An AGV backs onto a charger, and this is the socket body at its tail. It holds two round copper contacts, 70 mm apart, each with a 30 mm head, 6 high, and an M8 shank 26 long. Behind the body each shank takes two nuts and a cable lug, 12.3 in all.

The charger's plug has a nose of 140 × 52 mm and may arrive 4 mm off in any direction. Its sprung contacts reach 20 mm past the body's front. Two steel posts behind the body have M6 threads 184 apart, 8 above the contacts' line. The tail cover in front has an opening 152 wide.

It charges at 54 V and 30 A. Fingers and dropped tools shouldn't easily bridge the contacts. Expect indoor dust and 200 sockets a year.

The body has to insulate, slide well and survive knocks, so it is black acetal. At 200 a year an injection mould wouldn't pay, and the shape mills in two set-ups.

A pocket of 144 × 56 leaves 2 mm round the plug's nose. The 3 mm chamfer at its mouth widens the catch to 5, more than the 4 mm error. Both figures need a nose whose corners are rounded by at least 8, since the pocket's have a radius of 10; a square-cornered nose wouldn't go in. The pocket is 22 deep, so the contact faces lie 16 behind the front, within the plug's reach but away from a flat tool laid across. Between the two heads there is a gap of 40.

The floor behind the pocket is 35 − 22 = 13 thick. The shank passes through it and has 13 left for nuts and lug, which need 12.3.

The fixing screws sit in 13 mm counterbores, 13 deep, outside the pocket. Their heads stay well below the surface, where the plug can't touch them.

The model, in build123d:

```python
"""Charge block, lying on its back: z = 0 is its back, +z points out toward the charger, +y is up on the vehicle, and the contacts' line is at y = 0."""

from build123d import *

DIMPLE_Z = 102
CHARGE_BLOCK, CHARGE_Z, CHARGE_POCKET = (210, 68, 35), 94, (144, 56, 22)
CHARGE_POST_X = 92
CONTACT_X = 35
CLEAR = {3: 3.4, 4: 4.5, 5: 5.5, 6: 6.6, 8: 9, 10: 11}
SIDES = (1, -1)
ON = (Align.CENTER, Align.CENTER, Align.MIN)
UNDER = (Align.CENTER, Align.CENTER, Align.MAX)
CUT = Mode.SUBTRACT


def drill(points, d, top, depth=None):
    """Holes downward from z = top in the piece being built."""
    with Locations(*[(x, y, top) for x, y in points]):
        Cylinder(d / 2, depth or 400, align=UNDER, mode=CUT)


CHARGE_BOLTS = [(s * CHARGE_POST_X, DIMPLE_Z - CHARGE_Z) for s in SIDES]
CONTACT_HOLES = [(s * CONTACT_X, 0) for s in SIDES]
CHARGE_SINK, CHARGE_LEAD, CONTACT_BORE = (13, 13), 3, 8.2

with BuildPart() as block:
    Box(*CHARGE_BLOCK, align=ON)
    with BuildSketch(Plane.XY.offset(CHARGE_BLOCK[2])):
        RectangleRounded(*CHARGE_POCKET[:2], 10)
    extrude(amount=-CHARGE_POCKET[2], mode=CUT)
    chamfer(block.faces().sort_by(Axis.Z)[-1].inner_wires()[0].edges(), CHARGE_LEAD)  # leads the charger's plug in
    drill(CONTACT_HOLES, CONTACT_BORE, CHARGE_BLOCK[2])
    drill(CHARGE_BOLTS, CLEAR[6], CHARGE_BLOCK[2])
    drill(CHARGE_BOLTS, CHARGE_SINK[0], CHARGE_BLOCK[2], CHARGE_SINK[1])

result = block.part
```
